Handle for an outdoor pipe wrench, light and hung from 6 mm hooks; 20,000 a year. Origin: the adjusting nut's centre; y to the jaws, x rearward; mm.

- Nut, 32 diameter, 15 wide, axis y, thumbed from both sides; pushes 11,000 N toward +y, 4,900 N forward.
- Shank, 22 (x) by 12, slides through it. Both rock ±3° about the origin.
- Heel jaw, 32 long, 24 thick: seat runs forward from (-16.8, 35.7), falling 12°. It presses 11,400 N square onto the seat, 3,800 N rearward along it. Lug from its front end: 8 thick, 19 long, 11.5 deep. A 5 by 24 spring pin crosses it 19.5 forward of that corner, 5.3 below the seat.
- Coil, 6 diameter, pushes rearward at (17.35, 14.6).
- Strip spring, 0.6 thick, round the shank's front, rear and one side, y 9 to 38. Its tongue presses at (-15.2, 30), caught under an edge.
- Hand: 900 N forward at y = -155.

The handle needs a window, a long channel and spring seats, all awkward to machine. I sand cast it in ductile iron, with one core for all of them, and mill only the heel's seat and slot.

The nut tilted by 3° needs 16.5 mm of height, so the window has 17.1. Its front wall stands 0.35 mm off the nut and serves as fulcrum. The channel is 13.4 mm across for the 12 mm shank, and 25.7 mm front to rear so that the shank can rock. A lip at y = 31.5 catches the tongue, and a tapered pocket holds the coil.

A 1.5 mm high shoulder takes the heel's rearward push.

The grip is an I-section with a 6 mm web, 22 mm thick at the housing and 16 at the end. At its root 900 N × 126 mm / 1,500 mm³ gives 76 MPa. A grooved panel marks the hand's place, and a tapered slot takes the hook.

The part in CadQuery (millimetres):

```python
"""Handle. The window's front wall is the hook's fulcrum, and its flat upper face takes the hook's pull."""

import math
import cadquery as cq

THREAD_D = 22
JAW_T = 24
SEAT_CORNER, SEAT_ANGLE = (-16.8, 35.7), 12
SEAT = cq.Location((*SEAT_CORNER, 0), (0, 0, 1), SEAT_ANGLE)
HEEL_L, HEEL_H = 32, 10
LUG_T = 8
PIN_AT = (-19.5, -5.3)
PIN_D = 5
NUT_D = 32
CAST_DRAFT, EDGE_R, CAST_STOCK = 2, 2, 1.5
GRIP = cq.Location((-31.6, 0, 0), (0, 0, 1), 2)
GRIP_L = 238.5
ROOT_T, END_T, WEB_T = 22, 16, 6
GRIP_SIDE = [(9.3, -194, 150), (12, -227, 10), (9.8, -233.5, 3), (4.5, -GRIP_L, 3)]
GRIP_ROOT_W, THROAT_AT, THROAT_R = 24.2, -29, 11
POCKET = [(-7, 4.7, 4), (-3.3, -197, 1), (3.3, -197, 1), (6.9, -3, 15), (4.8, 4.7, 3)]
POCKET_FLARE, POCKET_R = 16, 1
EYE = [(-4.1, -204.5, 1), (-5.6, -230.2, 5.2), (5.6, -230.2, 5.2), (4.1, -204.5, 1)]
RIB_PITCH, RIB_W, RIB_H, RIB_FLANK = 5.2, 3.8, 1.2, 50  # ribs and grooves across the web
RIBS, RIBS_AT, RIB_REACH = 3, -5.3, 8
GROOVES, GROOVES_AT, THUMB_L, THUMB_H, THUMB_RAMP = 9, -151.5, 47, 2, 8.3
FEED_AT, FEED_L, FEED_T = 45, 24, 12  # flat on the front edge, where the grip's riser is cut off
HOUSING_BACK = [(18.7, -15.4, 3), (23, -11, 3), (25.6, 3.8, 2), (15.9, 30.2, 1)]
FRONT_BEND = (-44.4, 12, 50)
WINDOW_GAP = 0.35  # in front of the nut: its rims need this much to rock
WINDOW_FRONT, WINDOW_REAR, WINDOW_LOW, WINDOW_TOP, WINDOW_R = -NUT_D / 2 - WINDOW_GAP, 18.5, -8.7, 8.4, 1.5
RELIEF_FLARE, RELIEF_R = 25, 0.6
HEEL_PAD = [(-45.4, 29.6, 1), (-43, 18.3, 1), (-20.3, 18.3, 1.5), (-15.3, 29.3, 3), (-15.8, 35.9, 1)]
BRIDGE = [(-24.5, -9.3), (-24.5, -13.9), (-19.3, -14.2, 2), (-13.6, -24.5, 1),
          (-5.3, -21.6, 1), (-3, -16.4, 2), (9.5, -16.4, 3), (17.3, -13.6, 2), (21.2, -9.3, 0.8)]
BAND = [(19.2, 8, 1), (14.5, 21), (9.6, 21), (6.4, 15.3, 3), (-5.8, 15.3, 3), (-11.2, 25.5),
        (-12.7, 25.5), (-18.7, 12.9, 3), (-39.5, 11.3), (-39.5, 9.9), (-20, 8)]
BAND_T = 30
BAND_FRONT, BAND_KNEE = -41, -19  # between these the band rises to its full height
BAND_CREST, RAMP_FEET = 13, [(-25, 27), (25, 17.7)]  # top and foot of its ramp
SLOT_W, SLOT_L, SLOT_H, SLOT_R = LUG_T + 0.4, 23, 14.5, 3.5  # for the heel's lug
CHANNEL_FRONT, CHANNEL_REAR, CHANNEL_T, CHANNEL_R = -13, 12.7, 13.4, 1
CORE_ENDS, WINDOW_PRINT, WINDOW_DRAFT = (-46, 54), 6, 1
LIP_X, LIP_FROM, LIP_TO, MOUTH_X, MOUTH_AT = -13.8, 31.5, 35, -15.4, 37.8  # the lip that stops the bite, and the mouth that widens above it
TONGUE_FLOOR, RAMP_FROM, RAMP_TO = -15.2, 11.5, 16  # the tongue's recess under the lip
PAD_FLOOR, PAD_RECESS_TO, STRAP_RECESS, RECESS_PLAY, RECESS_R = 14.7, 25, 0.6, 0.6, 2
STRIP_T = 0.6
STRIP_PLAY = 0.15
GUIDE_X = THREAD_D / 2 + STRIP_PLAY
STRAP_TO = 20
COIL_AT = 14.6
COIL_D = 6
COIL_FITTED = 5.6
COIL_X = GUIDE_X + STRIP_T


def outline(corners, z, inset=0):
    """The edges through the counterclockwise corners, each rounded by its radius. The inset moves every side inward."""
    bends = []
    for i, (x, y, *radius) in enumerate(corners):
        x0, y0 = corners[i - 1][:2]
        x1, y1 = corners[(i + 1) % len(corners)][:2]
        point = cq.Vector(x, y, z)
        before = cq.Vector(y0 - y, x - x0, 0).normalized()  # inward normals of the two sides
        after = cq.Vector(y - y1, x1 - x, 0).normalized()
        miter = (before + after) * (1 / (1 + before.dot(after)))
        if radius:
            bend = math.copysign(radius[0], before.cross(after).z)
            centre = point + miter * bend
            bends.append([centre - n * (bend - inset) for n in (before, (before + after).normalized(), after)])
        else:
            bends.append([point + miter * inset])
    edges = []
    for bend, following in zip(bends, bends[1:] + bends[:1]):
        if len(bend) == 3:
            edges.append(cq.Edge.makeThreePointArc(*bend))
        edges.append(cq.Edge.makeLine(bend[-1], following[0]))
    return edges


def on(place, corners):
    """Corners in the seat's or the grip's own frame, as corners in the frame of the wrench."""
    return [(*(place * cq.Location((c[0], c[1], 0))).toTuple()[0][:2], *c[2:]) for c in corners]


def box(x0, x1, y0, y1, radius=None):
    """The corners of a rectangle."""
    return [(x, y, radius) if radius else (x, y) for x, y in ((x0, y0), (x1, y0), (x1, y1), (x0, y1))]


def drafted(corners, start, end, angle, rounded=None, radius=0):
    """The outline at height start, drawn to height end. It narrows upward by the angle; the rim at one height may be rounded."""
    first = outline(corners, start)
    last = outline(corners, end, (end - start) * math.tan(math.radians(angle)))
    faces = [cq.Face.makeFromWires(cq.Wire.assembleEdges(rim)) for rim in (first, last)]
    for a, b in zip(first, last):
        if a.geomType() == "CIRCLE":
            # The round side of a wedge about the corner's axis
            centre = a.arcCenter()
            points = [a.startPoint(), b.startPoint(), b.arcCenter(), centre]
            section = cq.Face.makeFromWires(cq.Wire.makePolygon(points, close=True))
            turn = math.degrees(a.Length() / a.radius())
            wedge = cq.Solid.revolve(section, turn, centre, centre + a.normal())
            faces += [face for face in wedge.Faces() if face.geomType() != "PLANE"]
        else:
            points = [a.startPoint(), a.endPoint(), b.endPoint(), b.startPoint()]
            faces.append(cq.Face.makeFromWires(cq.Wire.makePolygon(points, close=True)))
    prism = cq.Workplane(obj=cq.Solid.makeSolid(cq.Shell.makeShell(faces)))
    if radius:
        prism = prism.edges().filter(lambda e: abs(e.Center().z - rounded) < 0.01).fillet(radius)
    return prism


def above(plane):
    """The space over a sloping plane, to be cut away."""
    return cq.Workplane(plane).rect(3 * GRIP_L, 3 * GRIP_L).extrude(BAND_T)


def feed_place():
    """The middle of the riser's flat: x runs up the grip's front edge, and y points out of it."""
    x, y = on(GRIP, [(-GRIP_SIDE[0][0], GRIP_SIDE[0][1])])[0]
    edge = cq.Plane((x, y, 0), (FRONT_BEND[0] - x, FRONT_BEND[1] - y, 0), (0, 0, 1))
    return cq.Workplane(edge).center(FEED_AT, 0)


def web_ribs():
    """Cross ribs and grooved thumb panel on the web."""
    web, top = WEB_T / 2, WEB_T / 2 + THUMB_H
    wide = RIB_W / 2
    narrow = wide - RIB_H / math.tan(math.radians(RIB_FLANK))
    profiles = []
    for i in range(RIBS):
        x = RIBS_AT + (i - (RIBS - 1) / 2) * RIB_PITCH
        profiles.append([(x - wide, web), (x + wide, web),
                         (x + narrow, web + RIB_H, RELIEF_R), (x - narrow, web + RIB_H, RELIEF_R)])
    reach = THUMB_L / 2
    panel = [(GROOVES_AT - reach - THUMB_RAMP, web), (GROOVES_AT + reach + THUMB_RAMP, web), (GROOVES_AT + reach, top, RELIEF_R)]
    for i in range(GROOVES):
        x = GROOVES_AT + ((GROOVES - 1) / 2 - i) * RIB_PITCH
        panel += [(x + wide, top, RELIEF_R), (x + narrow, top - RIB_H, RELIEF_R),
                  (x - narrow, top - RIB_H, RELIEF_R), (x - wide, top, RELIEF_R)]
    panel.append((GROOVES_AT - reach, top, RELIEF_R))
    place = GRIP * cq.Location(cq.Plane.named("YZ"))
    return [drafted(profile, -RIB_REACH, RIB_REACH, 0).val().moved(place) for profile in [*profiles, panel]]


def handle_form():
    """The outside of the handle as cast, with stock on the seat."""
    rear = [(GRIP_ROOT_W / 2, THROAT_AT, THROAT_R), *GRIP_SIDE]
    front = [(-x, y, r) for x, y, r in GRIP_SIDE]
    seat = [(-HEEL_L, CAST_STOCK), (CAST_STOCK, CAST_STOCK, EDGE_R + 1)]
    corners = [*on(GRIP, front + rear[::-1]), *HOUSING_BACK, *on(SEAT, seat[::-1]), FRONT_BEND]
    side = cq.Plane((0, 0, ROOT_T / 2), (1, 0, 0), (0, (END_T - ROOT_T) / 2, GRIP_L))
    web = WEB_T / 2
    pocket = drafted(on(GRIP, POCKET), web, BAND_T / 2, -POCKET_FLARE, web, POCKET_R)
    form = drafted(corners, 0, ROOT_T / 2 + 1, CAST_DRAFT).cut(above(side))
    form = form.faces(">Z").edges().fillet(EDGE_R)
    # Sunken web and hanging eye
    form = form.cut(pocket).cut(drafted(on(GRIP, EYE), 0, ROOT_T / 2, -POCKET_FLARE))
    face = form.faces(cq.selectors.ParallelDirSelector(side.zDir)).val()
    form = form.newObject([e for wire in face.innerWires() for e in wire.Edges()]).fillet(RELIEF_R)
    # Pad round the heel pin, bridge under the nut and band over it
    for relief in (HEEL_PAD, BRIDGE):
        form = form.union(drafted(relief, JAW_T / 2, ROOT_T / 2 - 1, RELIEF_FLARE, JAW_T / 2, RELIEF_R).cut(pocket))
    form = form.union(band().cut(pocket))
    for rib in web_ribs():
        form = form.union(rib)
    form = form.mirror("XY", union=True)
    # Flat for the riser
    flat = feed_place().center(0, -EDGE_R).box(FEED_L, EDGE_R, FEED_T, centered=(True, False, True))
    return form.union(flat)


def band():
    """The raised band over the nut: a notched ramp leads up to it, and it fades toward the front."""
    low, top = ROOT_T / 2, BAND_T / 2
    ends = []
    for x, foot in RAMP_FEET:
        points = [(2 * BAND_CREST - foot, 2 * top - low), (2 * foot - BAND_CREST, 2 * low - top), (2 * foot - BAND_CREST, 2 * top - low)]
        ends.append(cq.Wire.makePolygon([cq.Vector(x, y, z) for y, z in points], close=True))
    fade = cq.Plane((BAND_KNEE, 0, top), (0, 1, 0), (low - top, 0, BAND_KNEE - BAND_FRONT))
    return (
        drafted(BAND, top, low - 1, RELIEF_FLARE, top, RELIEF_R)
        .cut(cq.Workplane(obj=cq.Solid.makeLoft(ends, True)))
        .cut(above(fade))
    )


def handle_core():
    """The nut's window and the shank's channel with their prints, recesses for the sheet spring, and the coil's pocket."""
    low, high = CORE_ENDS
    front = [(MOUTH_X, high), *[(*c, RECESS_R) for c in ((MOUTH_X, MOUTH_AT), (LIP_X, LIP_TO), (LIP_X, RAMP_TO), (CHANNEL_FRONT, RAMP_FROM))], (CHANNEL_FRONT, low)]
    rear = [(CHANNEL_REAR, low), (CHANNEL_REAR, 0), (PAD_FLOOR, 0), (PAD_FLOOR, PAD_RECESS_TO - 1, RECESS_R), (CHANNEL_REAR, PAD_RECESS_TO + 1, RECESS_R), (CHANNEL_REAR, high)]
    tongue = [(0, LIP_FROM), (TONGUE_FLOOR, LIP_FROM, RECESS_PLAY), (TONGUE_FLOOR, RAMP_TO, RECESS_R), (CHANNEL_FRONT + RECESS_PLAY, RAMP_FROM - 1), (0, RAMP_FROM - 1)]
    strap = box(CHANNEL_FRONT + RECESS_PLAY / 2, PAD_FLOOR - RECESS_PLAY, 0, STRAP_TO + 2 * RECESS_PLAY, RECESS_R)
    window = box(WINDOW_FRONT, WINDOW_REAR, WINDOW_LOW, WINDOW_TOP, WINDOW_R)
    side, roof = CHANNEL_T / 2, CHANNEL_T / 2 + STRAP_RECESS
    coil = cq.Solid.makeCone(COIL_D / 2 + 2 * RECESS_PLAY, COIL_D / 2 + RECESS_PLAY / 2, COIL_FITTED,
                             cq.Vector(COIL_X, COIL_AT, 0), cq.Vector(1, 0, 0))
    return (
        drafted(front + rear, 0, side, CAST_DRAFT, side, CHANNEL_R)
        .union(drafted(tongue, 0, side - CHANNEL_R, CAST_DRAFT))
        .union(drafted(window, 0, BAND_T / 2 + WINDOW_PRINT, WINDOW_DRAFT))
        .mirror("XY", union=True)
        .union(drafted(strap, 0, roof, CAST_DRAFT, roof, CHANNEL_R))
        .union(coil)
    )


handle = handle_form().cut(handle_core())

# Milled seat with its shoulder and slot for the heel's lug; pin hole
shoulder = cq.Workplane("XZ").center(-HEEL_L, 0).rect(2 * HEEL_L, 2 * JAW_T).extrude(-HEEL_H)
slot = cq.Workplane("XZ").center(-HEEL_L, 0).rect(2 * SLOT_L, SLOT_W).extrude(SLOT_H).edges("|Y").fillet(SLOT_R)
pin = cq.Workplane("XY").center(*PIN_AT).circle(PIN_D / 2).extrude(BAND_T, both=True)
for tool in (shoulder, slot, pin):
    handle = handle.cut(cq.Workplane(obj=tool.val().moved(SEAT)))

result = handle
```
